The arm of a folding phone gimbal turns on this pin between two cheeks. Distances are from the fork's middle: the arm's barrel ends at 7.2 mm each side and is bored 4.08 mm; the front cheek has a hexagonal hole 5.96 mm across flats from 7.6 to 9.5 mm, then a round recess of 6.96 mm, where the pin's end stays in view. On the far side a 1.5 mm washer bored 4.1 mm and a disc spring fill 7.2 to 9.15 mm, where an M2.5 x 5 screw with a 7 mm head closes the stack and sets 210 N. The pin must not turn with the arm, whose friction is 0.3 N m in all; 60,000 a year, handled with damp hands.

The pin is a tie bar and a journal in one. Heading forms its 7 mm head and hexagon without waste, and 304 keeps the visible end bright in damp hands.

The hexagon is 6 mm across flats, a 0.04 mm press in the cheek, so the arm's drag can't turn the pin. It is 2.3 mm long, reaches through the cheek to 7.2 mm and bears on the barrel itself. Its 18 mm² there carry 210 N at 12 MPa, and the spring's force doesn't squeeze the cheeks together.

The pin is 18.4 mm long under its head, with a 4 mm shank, so its tip lies at 8.9 mm, 0.25 mm short of the screw's head. The head therefore presses the spring and not the pin, and the screw can set the friction. An M2.5 thread 6.5 mm deep takes the screw with room to adjust. Round the thread 7.7 mm² remain, at 27 MPa.

The part in CadQuery (millimetres):

```python
"""Hinge pin. z = 0 is the underside of its head, 9.5 mm from the fork's middle; z points out through the head."""

from math import sqrt
import cadquery as cq

PIN_D = 4
PIN_L = 18.4
PIN_HEAD_D = 7
PIN_HEAD_Y = 9.5
PIN_THREAD = 2.5
PIN_AF = 6
PIN_BORE = (2.05, 8.5, 6.5)  # drill, its depth, the tap's depth
BARREL_HALF = 7.2


def pin_section():
    """The hinge pin's outside as (r, z), from its tip to its head, before the hexagon."""
    r, head = PIN_D / 2, PIN_HEAD_D / 2
    return [(r - 0.3, -PIN_L), (r, 0.3 - PIN_L), (r, 0), (head, 0), (head, 1.2), (head - 0.3, 1.5)]


tip, (drill, drilled, tapped) = -PIN_L, PIN_BORE
pin = (
    cq.Workplane("XZ")
    .polyline([
        (0, tip + drilled + 0.3 * drill),
        (drill / 2, tip + drilled),
        (drill / 2, tip + tapped),
        (PIN_THREAD / 2, tip + tapped),
        (PIN_THREAD / 2, tip),
        *pin_section(),
        (0, 1.5),
    ])
    .close()
    .revolve(360, (0, 0), (0, 1))
)
hexagon = cq.Workplane("XY").polygon(6, 2 * PIN_AF / sqrt(3)).extrude(BARREL_HALF - PIN_HEAD_Y)

result = pin.union(hexagon)
```
